A round sensor board must stand over a magnet on a motor's shaft end. This part holds it. Heights are from the aluminium end plate, angles about the shaft.
- End plate: a raised pilot, 30 mm diameter and 1.1 high; two seats 4.1 wide and 1 deep on a 39.8 circle, at 0° and 190°. M2.5 screws pass through bought steel bushes, 4 x 3 long, which enter these seats.
- Board: 33.5 diameter, 1.2 thick, underside at 7.1. This height sets a 1 mm sensing gap.
- Board fixings: three 2.2 tapping screws on a 26.8 circle at 30°, 150° and 270°; two 1.6 locating holes on a 28.4 circle at 210° and 330°.
- A 12.7 mm hexagon turns in the middle.
- Room: a gasket of 46.6 bore surrounds the foot; a steel cup of 34.4 bore comes down to 4.9.
- About 95 °C. 50,000 a year.

Height matters most here, because it sets the sensing gap. PBT-GF30 is stiff, stable at 95 °C and moulds to size in a simple two-plate tool.

The body is a ring 7.1 mm high and 33.5 mm outside, so it passes inside the steel cup. Its bore clears the pilot by 0.2 mm on diameter. Two ears, 2 mm thick, hold the steel bushes in holes 0.03 mm under size. The bushes stand 1 mm out below to dowel the part, and they take the screws' clamping load instead of the plastic. With ears at 0° and 190° it fits only one way.

Three 4.6 mm posts have 1.8 mm holes for the tapping screws, and two 1.4 mm pegs locate the board. Posts and peg bosses start 1.4 mm up, so they pass over the 1.1 mm pilot. The middle stays open for the hexagon.

The part in build123d (millimetres):

```python
"""Encoder carrier."""

import functools
import math
from build123d import *

EDGE = 0.3  # broken edges
BODY_L = 72
SHAFT_END_AT = 75.5
SHIELD_T = 5.8
RECESS_DEPTH = 1.7
CARRIER_PILOT_D = 30
HOLDER_WEB = 3.1
TARGET_T = 2.5
SENSE_GAP, SENSOR_H = 1, 1.1
CARRIER_OD, CARRIER_PLAY, CARRIER_CLEAR = 33.5, 0.2, 1.4
EAR_CIRCLE, EAR_W, EAR_T, EAR_ANGLES = 39.8, 6.4, 2, (0, 190)  # the carrier fits one way; zero is written into the sensor
BUSH_D = 4
BUSH_FIT = 0.03  # their knurl holds them
POST_CIRCLE, POST_D, POST_HOLE, POST_ANGLES = 26.8, 4.6, 1.8, (30, 150, 270)
DOWEL_CIRCLE, DOWEL_D, DOWEL_ANGLES = 28.4, 1.4, (210, 330)
BOARD_T = 1.2
MOULD_DRAFT = 1
WEB_TO = SHIELD_T - RECESS_DEPTH
CARRIER_AT = BODY_L + WEB_TO
TARGET_AT = SHAFT_END_AT + HOLDER_WEB
BOARD_AT = TARGET_AT + TARGET_T + SENSE_GAP + SENSOR_H
CARRIER_H = BOARD_AT - CARRIER_AT
UP = (Align.CENTER, Align.CENTER, Align.MIN)


def slope(degrees):
    return math.tan(math.radians(degrees))


def polar(radius, degrees):
    return radius * math.cos(math.radians(degrees)), radius * math.sin(math.radians(degrees))


EAR_SCREWS = [polar(EAR_CIRCLE / 2, a) for a in EAR_ANGLES]
POSTS = [polar(POST_CIRCLE / 2, a) for a in POST_ANGLES]
DOWELS = [polar(DOWEL_CIRCLE / 2, a) for a in DOWEL_ANGLES]


def profile(*points):
    """An outline of (radius, z) or (radius, z, corner radius), to be revolved about Z."""
    with BuildSketch(Plane.XZ) as outline:
        Polygon(*[p[:2] for p in points], align=None)
        for r, z, *corner in points:
            if corner:
                fillet(outline.vertices().sort_by_distance((r, z, 0))[0], corner[0])
    return outline.sketch


def facing_front(z):
    """The plane at z whose normal points to -Z."""
    return Plane((0, 0, z), (1, 0, 0), (0, 0, -1))


@functools.cache
def make_encoder_carrier():
    inner, lean = (CARRIER_PILOT_D + CARRIER_PLAY) / 2, CARRIER_H * slope(MOULD_DRAFT)
    with BuildPart() as carrier:
        revolve(profile((inner + EDGE, 0), (CARRIER_OD / 2, 0), (CARRIER_OD / 2 - lean, CARRIER_H), (inner + lean, CARRIER_H), (inner, CARRIER_CLEAR), (inner, EDGE)), Axis.Z)
        with BuildSketch():  # ears
            with Locations(*[Location(at, a) for at, a in zip(EAR_SCREWS, EAR_ANGLES)]):
                Circle(EAR_W / 2)
                Rectangle(EAR_W, EAR_W, align=(Align.MAX, Align.CENTER))
                Circle((BUSH_D - BUSH_FIT) / 2, mode=Mode.SUBTRACT)
            Circle(inner + 0.8, mode=Mode.SUBTRACT)
        extrude(amount=EAR_T)
        with BuildSketch(Plane.XY.offset(CARRIER_CLEAR)):  # posts under the board
            with Locations(*POSTS):
                Circle(POST_D / 2)
            with Locations(*DOWELS):
                Circle(DOWEL_D)
        extrude(amount=CARRIER_H - CARRIER_CLEAR, taper=MOULD_DRAFT)
        with Locations(*[(x, y, CARRIER_H) for x, y in DOWELS]):
            Cylinder(DOWEL_D / 2, BOARD_T, align=UP)
        with BuildSketch(facing_front(CARRIER_H)):
            with Locations(*[(x, -y) for x, y in POSTS]):
                Circle(POST_HOLE / 2)
        extrude(amount=CARRIER_H - CARRIER_CLEAR, taper=0.6, mode=Mode.SUBTRACT)
    return carrier.part


result = make_encoder_carrier()
```
